If the robot dies inside a building, a crew hauls it out backwards by rope. Two towing points on the rear wall serve for that; please design one that fits either side.

Load: 300 kg dragged up a 30° stair with the brakes locked, 300 × 9.81 × (0.5 + 0.8 × 0.87) = 3.5 kN. One point may get all of it, up to 45° sideways. The shackle has a 19 mm pin and a 27 mm jaw.

The rear wall is 3 mm steel, flat and upright from 130 to 310 mm above the floor. The points sit 180 mm to each side of the centreline; the tracks' inner edges run at 224 mm. Nothing may stand out more than 65 mm behind the wall. It gets wet and scraped. 120 a year.

A 3 mm wall can't take 3.5 kN at one spot, so the eye is an upright plate with a foot 90 mm high, from 134 to 224 mm above the floor. In a straight pull its weld then carries 3,500 / 90 = 39 N/mm on average. The hole sits 17 mm below the foot's middle, so the weld's lower end gets 39 × (1 + 6 × 17 / 90) = 83 N/mm. The wall behind it still needs a proof pull.

I cut it from 12.7 mm S355, which fits the 27 mm jaw. A pull at 45° bends the plate sideways at the foot: 2,475 N × 28 mm / (90 × 12.7² / 6) = 29 MPa.

The hole is 24 mm, so the 19 mm pin goes in easily. It sits 28 mm behind the wall and leaves 16 mm of plate to the rear and below. The eye ends 56 mm behind the wall. Its outer corners are rounded at 24 mm, so a rope doesn't catch, and the top slopes down from the foot.

The shape is flat and the same for both sides, so laser cutting and tumbling are all it needs before welding and coating.

The part in CadQuery (millimetres):

```python
"""Tow eye, drawn lying flat. x: back from the wall, y: up from the floor, z: through the plate."""

import cadquery as cq

HEAVY_T = 12.7
TOW_FOOT = (134, 224)
TOW_EYE = (28, 162)
TOW_HOLE = 24

(low, high), (reach, eye_z) = TOW_FOOT, TOW_EYE
eye = (
    cq.Workplane("XY")
    .polyline([(0, low), (2 * reach, low), (2 * reach, eye_z + 16), (8, high), (0, high)])
    .close()
    .extrude(HEAVY_T)
    .edges("|Z and >X")
    .fillet(24)
    .faces(">Z")
    .workplane(origin=(0, 0, 0))
    .pushPoints([TOW_EYE])
    .hole(TOW_HOLE)
)

result = eye
```
